This part of a sub-micro servo separates the gears above from motor, sensor and board below. Sizes in mm; z from the servo's underside, y from the output axis; axes at x=0.

- Covers: seams z=6.7 and 15.0; top one outside 20.0×8.3, inside 18.2×6.5 round-ended, bottom one 19.8×8.1 and 18.0×6.3; centred on y=5.85.
- Grooves in the bottom cover's walls: four for tongues, x=±2.55 to ±3.51, 1.02 wide at y=2.6 and 7.0, down to z=3.0; one for the leads' clamp, 2.88×0.97 at y=−3.
- Motor: Ø6.0×12, y=11.75, front z=13.3, nose Ø2.2×0.4; torque 0.65 mN m.
- Potentiometer: Ø6.2, flats y=−2.4 and 2.7, z=9.3–12.8; bush Ø2.38 to z=14.1.
- Pins: Ø0.92 at y=4, Ø0.77 at y=8, lower ends z=12.45.
- Gear undersides: z=13.8 (y=8, Ø6.18), 14.55 (y=4), 15.45 (y=0; takes pushes on the output).
- Screws: four Ø1.0, x=±3.05, y=−3.05 and 14.75.
- Hold down the board: 6.0 wide, 0.8 thick, underside z=5.7 at y=−2.45, falling 18° along +y.
- Clamp the leads at y=−3: three Ø0.85 abreast on z=1.05, one Ø1.2 above.
- Greased gears, damp air, up to 45 °C; 100,000 a year.

Everything hangs on one deck, so I mould it in one piece with the walls. PA6 is tough and withstands the gears' grease.

Motor and potentiometer push up into seats 0.04 mm under their size until they meet the deck. The seats grip above z = 10.6 and flare 3° below, which eases entry. Damp nylon loses that grip, so both also get glue. The material between the seats is cored out.

The pins stand in blind seats 0.01 mm over their size. Bosses round them carry the first two gears. A collar round the potentiometer's bush rises to z = 15.45 and carries the third gear, so a push on the output bypasses the potentiometer.

Two arcs stand 0.35 mm above the upper seam and locate the top cover. Below, four tongues end 0.1 mm above the board and locate the bottom cover. A finger with a saddle reaches down to the leads and squeezes them by a fifth when the screws are driven.

The model, in build123d:

```python
"""Middle case."""

from collections import namedtuple
from build123d import *

CASE_L = 20.0
CASE_W = 8.3
CORNER_R = 0.5
WALL = 0.9
DRAFT = 0.6
MID_Y = (CASE_L - CASE_W) / 2
LOWER_SEAM, UPPER_SEAM = 6.7, 15.0
ROOM_W, ROOM_L = CASE_W - 2 * WALL, CASE_L - 2 * WALL
LEAD_IN = 0.1
PIN_PLAY = 0.01
PIN_BOSS_D = 2.0
BOSS_NEAR_R = 0.8
DECK_TOP, MOTOR_TOP = 13.7, 13.3
DECK_UNDER = DECK_TOP - WALL
SEAT_BOTTOM, SEAT_WALL, CORING = 9.3, 0.8, (6.3, 6.4)
SEAT_GRIP, GRIP_BOTTOM, SEAT_FLARE = 0.04, 10.6, 3
LIP_T, LIP_H, LIP_ANGLE, LIP_PLAY = 0.7, 0.35, 110, 0.02
RIB_T, RIB_Y, RIB_GAP = 0.8, 9.0, 4.2
DECK_HOLE_D, PILOT_PLAY = 2.4, 0.02
THRUST_R, THRUST_ANGLE, WHEEL_ROOM, PINION_ROOM_D = 1.8, 220, 0.15, 2.8
OUTLET_FLARE = 6
CLAMP_W, CLAMP_T, CLAMP_Y, CLAMP_SQUEEZE = 2.7, 0.85, -3.0, 0.2
RIDGE_H = 0.15
RIDGE_TOP = WALL + RIDGE_H
SCREW_INSET = 1.1
SCREW_HOLE_D = 1.15
SCREW_PITCH = (CASE_W - 2 * SCREW_INSET, CASE_L - 2 * SCREW_INSET)
Stage = namedtuple("Stage", "module pressure_angle teeth shifts tips centre")
STAGES = [
    Stage(0.15, 20, (10, 40), (0.15, -0.15), (1.88, 6.18), 3.75),
    Stage(0.2, 20, (10, 30), (0.15, -0.15), (2.48, 6.26), 4.0),
    Stage(0.25, 20, (8, 24), (0.4, -0.4), (2.66, 6.26), 4.0),
    *[Stage(0.3, 25, (8, 19), (0.1, -0.26), (3.05, 6.04), 4.0)] * 2,
]
LONG_PIN_Y = STAGES[-1].centre
SHORT_PIN_Y = LONG_PIN_Y + STAGES[1].centre
MOTOR_Y = SHORT_PIN_Y + STAGES[0].centre
RUNNING_PLAY = 0.03
SHORT_PIN_D, LONG_PIN_BORE, SHAFT_BORE = 0.77, 0.95, 0.95
LONG_PIN_D, POT_SHAFT_D = (bore - RUNNING_PLAY for bore in (LONG_PIN_BORE, SHAFT_BORE))
PIN_Z = 12.45
FIRST_Z, SECOND_Z = (13.8, 14.45, 15.45), (14.55, 15.35, 16.45)
THIRD_Z = (15.45, 16.45, 18.2)
MOTOR_D = 6.0
MOTOR_NOSE_D = 2.2
POT_D = 6.2
POT_FLATS_Y = (-2.4, 2.7)
BOARD_T = 0.8
BOARD_Y, BOARD_Z, BOARD_TILT = -2.45, 5.7, 18
BOARD_PLACE = Location((0, BOARD_Y, BOARD_Z), (-BOARD_TILT, 0, 0))
TONGUE_Y = (2.6, 7.0)
LEDGE_T = 0.9
LEDGE_X = 2.55
TONGUE_FOOT = 0.1
GROOVE_Z = 3.0
BOARD_PLAY = 0.1
RIBBON_D = 0.85
GREEN_D = 1.2


def prism(sketch, z0, z1, draft=0, mode=Mode.ADD):
    """Extrudes a sketch from z0 to z1; with draft it narrows on the way."""
    extrude(Plane.XY.offset(z0) * sketch, amount=z1 - z0, taper=draft, mode=mode)


def discs(d, places=((0, 0),)):
    with BuildSketch() as sketch:
        with Locations(*places):
            Circle(d / 2)
    return sketch.sketch


def pads(w, l, places):
    with BuildSketch() as sketch:
        with Locations(*places):
            Rectangle(w, l)
    return sketch.sketch


def corners(pitch):
    """Four places, symmetric about the middle of the case."""
    return [(i * pitch[0] / 2, MID_Y + j * pitch[1] / 2) for i in (-1, 1) for j in (-1, 1)]


def case_outline(inset=0):
    with BuildSketch() as sketch:
        with Locations((0, MID_Y)):
            RectangleRounded(CASE_W - 2 * inset, CASE_L - 2 * inset, CORNER_R - inset)
    return sketch.sketch


def room(inset=0):
    """The case's inside, round-ended between the corner screws."""
    with BuildSketch() as sketch:
        with Locations((0, MID_Y)):
            SlotOverall(ROOM_L - 2 * inset, ROOM_W - 2 * inset, rotation=90)
    return sketch.sketch


def sector(inner_r, outer_r, angle, middle):
    with BuildSketch() as sketch:
        with BuildLine():
            outer = CenterArc((0, 0), outer_r, middle - angle / 2, angle)
            inner = CenterArc((0, 0), inner_r, middle - angle / 2, angle)
            Line(inner @ 0, outer @ 0)
            Line(inner @ 1, outer @ 1)
        make_face()
    return sketch.sketch


def potentiometer_outline(inset=0):
    """Two unlike flats let it into its seat one way only."""
    with BuildSketch() as sketch:
        Circle(POT_D / 2 - inset)
        with Locations((0, sum(POT_FLATS_Y) / 2)):
            Rectangle(POT_D, POT_FLATS_Y[1] - POT_FLATS_Y[0] - 2 * inset, mode=Mode.INTERSECT)
    return sketch.sketch


def pin_boss(d, pin_y, away):
    """A boss round a gear pin, set off along y, away from the wheel that passes it."""
    return discs(d, [(0, pin_y + away * (d / 2 - BOSS_NEAR_R))])


def side_ribs(inner_x, outer_x, thickness, stations):
    return pads(outer_x - inner_x, thickness, [(side * (inner_x + outer_x) / 2, y) for side in (-1, 1) for y in stations])


def mouths(d, places, z, way, size=LEAD_IN):
    """Lead-in chamfers of holes that start at z and run up (way 1) or down (-1)."""
    with Locations(*[Location((x, y, z), (90 - 90 * way, 0, 0)) for x, y in places]):
        Cone(d / 2 + size, d / 2 - size, 2 * size, align=(Align.CENTER, Align.CENTER, Align.MIN), mode=Mode.SUBTRACT)


def pin_seat(pin_d, pin_y, mouth, floor):
    prism(discs(pin_d + PIN_PLAY, [(0, pin_y)]), mouth, floor, mode=Mode.SUBTRACT)
    mouths(pin_d + PIN_PLAY, [(0, pin_y)], mouth, 1 if floor > mouth else -1)


def push_seat(outline, top):
    """A seat that grips at its top and flares toward its mouth."""
    prism(outline, GRIP_BOTTOM, top, mode=Mode.SUBTRACT)
    prism(outline, GRIP_BOTTOM, SEAT_BOTTOM, -SEAT_FLARE, Mode.SUBTRACT)


def screw_holes(z0, z1):
    """The case screws' clearance holes, drafted from both ends."""
    for z in (z0, z1):
        prism(discs(SCREW_HOLE_D, corners(SCREW_PITCH)), z, (z0 + z1) / 2, DRAFT, Mode.SUBTRACT)


def clamp_finger():
    """Reaches down behind the outlet. The case screws draw its saddle onto the ribbon and the green lead, which it squeezes by a fifth."""
    foot, crown = (RIDGE_TOP + height * (1 - CLAMP_SQUEEZE) for height in (RIBBON_D, RIBBON_D + GREEN_D))
    saddle_w = GREEN_D * (1 - CLAMP_SQUEEZE / 2)
    with BuildPart() as finger:
        prism(pads(CLAMP_W, CLAMP_T, [(0, CLAMP_Y)]), LOWER_SEAM, foot, DRAFT)
        fillet(finger.edges().group_by(Axis.Z)[0], 2 * LEAD_IN)
        with BuildSketch(Plane.XZ.offset(-CLAMP_Y)) as saddle:
            with Locations((0, crown - GREEN_D)):
                SlotOverall(2 * GREEN_D, saddle_w, rotation=90)
        for side in (-1, 1):
            extrude(saddle.sketch, amount=side * CLAMP_T, taper=-OUTLET_FLARE, mode=Mode.SUBTRACT)
    return finger.part


long_pin, short_pin, motor = [(0, LONG_PIN_Y)], [(0, SHORT_PIN_Y)], [(0, MOTOR_Y)]
with BuildPart() as case:
    prism(case_outline(), LOWER_SEAM, UPPER_SEAM, DRAFT)
    prism(room(), LOWER_SEAM, SEAT_BOTTOM, DRAFT, Mode.SUBTRACT)
    # Potentiometer and motor are pushed into their seats until they meet the deck; the room between is cored
    push_seat(potentiometer_outline(SEAT_GRIP / 2), DECK_UNDER)
    push_seat(discs(MOTOR_D - SEAT_GRIP, motor), MOTOR_TOP)
    with BuildPart(mode=Mode.SUBTRACT):
        prism(pads(*CORING, [(0, (LONG_PIN_Y + SHORT_PIN_Y) / 2)]), SEAT_BOTTOM, DECK_UNDER, DRAFT)
        for d, place in ((POT_D, [(0, 0)]), (MOTOR_D, motor), (LONG_PIN_D, long_pin), (SHORT_PIN_D, short_pin)):
            prism(discs(d + 2 * SEAT_WALL, place), DECK_UNDER, SEAT_BOTTOM, DRAFT, Mode.SUBTRACT)
    # Ribs that fence off the motor
    ribs = side_ribs(RIB_GAP / 2, CASE_W / 2 - WALL / 2, RIB_T, [RIB_Y])
    prism(ribs, SEAT_BOTTOM, LOWER_SEAM, DRAFT)
    prism(ribs, SEAT_BOTTOM, DECK_UNDER, -DRAFT)
    # The gears' well, and the lips that locate the top cover
    prism(room(LIP_PLAY), UPPER_SEAM, DECK_TOP, mode=Mode.SUBTRACT)
    lip_r = ROOM_W / 2 - LIP_PLAY
    for y, toward in ((0, 270), (2 * MID_Y, 90)):
        prism(Pos(0, y) * sector(lip_r - LIP_T, lip_r, LIP_ANGLE, toward), DECK_TOP, UPPER_SEAM + LIP_H)
    chamfer(case.edges().group_by(Axis.Z)[-1].filter_by(GeomType.CIRCLE), LEAD_IN)
    # The deck over the motor is thickened beside the first wheel, and pilots the motor's nose
    mesh_room = discs(STAGES[0].tips[1] + 2 * WHEEL_ROOM, short_pin) + discs(PINION_ROOM_D, motor)
    prism(pads(ROOM_W, 2 * STAGES[0].centre, motor) - mesh_room, DECK_TOP, DECK_TOP + WALL)
    prism(discs(MOTOR_NOSE_D + PILOT_PLAY, motor), MOTOR_TOP, DECK_TOP, mode=Mode.SUBTRACT)
    mouths(MOTOR_NOSE_D + PILOT_PLAY, motor, MOTOR_TOP, 1, LEAD_IN / 2)
    # The gears' thrust bosses, with blind seats in which the top cover traps the pins
    prism(pin_boss(PIN_BOSS_D, LONG_PIN_Y, -1), DECK_TOP, SECOND_Z[0])
    prism(discs(2 * BOSS_NEAR_R, short_pin), DECK_TOP, FIRST_Z[0])
    pin_seat(LONG_PIN_D, LONG_PIN_Y, SECOND_Z[0], PIN_Z)
    pin_seat(SHORT_PIN_D, SHORT_PIN_Y, FIRST_Z[0], PIN_Z)
    # A collar pilots the potentiometer's bush. The third gear rests on it, and hands it every push on the horn
    prism(sector(DECK_HOLE_D / 2, THRUST_R, THRUST_ANGLE, 270), DECK_TOP, THIRD_Z[0])
    prism(discs(DECK_HOLE_D), DECK_UNDER, DECK_TOP, mode=Mode.SUBTRACT)
    mouths(DECK_HOLE_D, [(0, 0)], DECK_UNDER, 1)
    # Tongues that locate the bottom cover and keep the board on its ledges
    feet = side_ribs(LEDGE_X - TONGUE_FOOT, CASE_W / 2 - WALL / 2, LEDGE_T + 2 * TONGUE_FOOT, TONGUE_Y)
    prism(feet & pads(CASE_W, CORING[1], [(0, (LONG_PIN_Y + SHORT_PIN_Y) / 2)]) - discs(POT_D + SEAT_WALL), SEAT_BOTTOM, DECK_UNDER)
    prism(feet, SEAT_BOTTOM, LOWER_SEAM, DRAFT)
    with BuildPart() as tongues:
        prism(side_ribs(LEDGE_X, LEDGE_X + LEDGE_T, LEDGE_T, TONGUE_Y), LOWER_SEAM, GROOVE_Z, DRAFT)
        split(bisect_by=Plane(BOARD_PLACE).offset(BOARD_T + BOARD_PLAY), keep=Keep.TOP)
        chamfer([edge for tongue in tongues.solids() for edge in tongue.faces().sort_by(Axis.Z)[0].edges()], 1.5 * LEAD_IN)
    # The leads' clamp, whose root runs up the end wall to the potentiometer's seat
    add(clamp_finger())
    prism(pads(CLAMP_W, CLAMP_T, [(0, CLAMP_Y)]), LOWER_SEAM, SEAT_BOTTOM, -DRAFT)
    screw_holes(LOWER_SEAM, UPPER_SEAM)

result = case.part
```
